- Flat wrought-iron style ornament for a black lantern. One stands on the roof and one hangs under the floor: 1,200 a year for 600 lanterns.
- Datum: the lantern's back plane, 8 mm from the wall. The ornament lies against it, in front.
- The body is 152 mm wide, and the ornament should look as wide.
- The upper one stands in a slot in the 2.3 mm roof plate, cut to suit. Its foot reaches 5.5 mm below the roof into the body's top corners, and keeps the roof from turning.
- The lower one is fixed to the underside of a 3 mm steel plate.
- Room: 90 mm high, 10 mm thick.
- People will hold it as they lift the front off: 40 N at the tip, to or from the wall.
- Rain.

Forging would give true ironwork, but 1,200 a year by hand is too dear. A laser cuts the same silhouette from mild steel plate, and it welds straight to roof and floor.

The plate is 4.76 mm, about twice the roof and under twice the floor, so the weld can heat both sides without burning through the thinner one. A straight base bar, 152 mm wide and 12 mm high between the legs, gives a long weld. On the roof it is also the key that reaches into the body.

From the bar two legs about 9 mm wide rise, curl inwards and meet in the middle, 78 mm high. A 40 N pull at the tip acts 70 mm above the roof: 40 x 70 over two sections of 34 mm3 is about 41 MPa, safe for mild steel.

All curves are tangent arcs, so the edge has no kinks. The slit of each spiral narrows to 1.1 mm, which a laser can still cut cleanly, and ends in a rounded eye about 3 mm across.

The part in FreeCAD (millimetres):

```python
"""Scroll."""

import math

import FreeCAD as App
import Part
from FreeCAD import Vector

SCROLL_T = 4.76
CAGE_W = 152
CORNER_R = 1
SCROLL_FOOT = 26.5
EYE, CUSP_R = (14.5, 58.5), 1.5  # both edges of the spiral start at its eye
SCROLL_BACK = (CAGE_W / 2, SCROLL_FOOT), 180, [(200, -3), (26, -71), (240, -4), (17, 29), (25, 39), (18, 80)]
SCROLL_THROAT = EYE, -90, [(3, -91), (4.5, -107), (9, -64), (14, -88), (120, 7), (35, 50), (4, -157)]
SCROLL_CURL = EYE, 90, [(1.5, 225), (0.5, -145), (3, -104), (5, -103), (8, -143), (12, -50), (40, -15)]


def arcs(start, heading, turns):
    """Gives the points of a chain of tangent arcs: its start, then the middle and the end of each arc."""
    points = [Vector(*start)]
    for radius, turn in turns:
        last = points[-1]
        for part in (turn / 2, turn):
            chord = 2 * radius * math.sin(math.radians(abs(part) / 2))
            direction = math.radians(heading + part / 2)
            points.append(last + Vector(chord * math.cos(direction), chord * math.sin(direction), 0))
        heading += turn
    return points


def draw_arcs(points):
    """Draws a chain of arcs from the first of the points."""
    return [
        Part.Arc(start, middle, end).toShape()
        for start, middle, end in zip(points[:-1:2], points[1::2], points[2::2])
    ]


back, throat, curl = arcs(*SCROLL_BACK), arcs(*SCROLL_THROAT), arcs(*SCROLL_CURL)

outline = draw_arcs(back)
outline += Part.makePolygon([back[-1], curl[-1]]).Edges
outline += draw_arcs(curl[::-1])
outline += draw_arcs(throat)
outline += Part.makePolygon(
    [throat[-1], Vector(0, throat[-1].y, 0), Vector(0, 0, 0), Vector(CAGE_W / 2, 0, 0), back[0]]
).Edges

# the half at +X, and its mirror image
half_space = Part.makeBox(CAGE_W, 2 * CAGE_W, 2 * CAGE_W, Vector(0, -CAGE_W, -CAGE_W))
half = Part.Face(Part.Wire(outline)).extrude(Vector(0, 0, SCROLL_T)).common(half_space)
scroll = half.fuse(half.mirror(Vector(0, 0, 0), Vector(1, 0, 0))).removeSplitter()

# the two cusps where the halves meet
cusps = [e for e in scroll.Edges if all(abs(v.X) < 0.1 and v.Y > SCROLL_FOOT for v in e.Vertexes)]
scroll = scroll.makeFillet(CUSP_R, cusps)

# the upper corners of the foot
corners = [
    e for e in scroll.Edges
    if all(abs(v.X) > CAGE_W / 2 - 0.1 and v.Y > SCROLL_FOOT - 0.1 for v in e.Vertexes)
]
scroll = scroll.makeFillet(CORNER_R, corners)

result = scroll
Part.show(result)
```
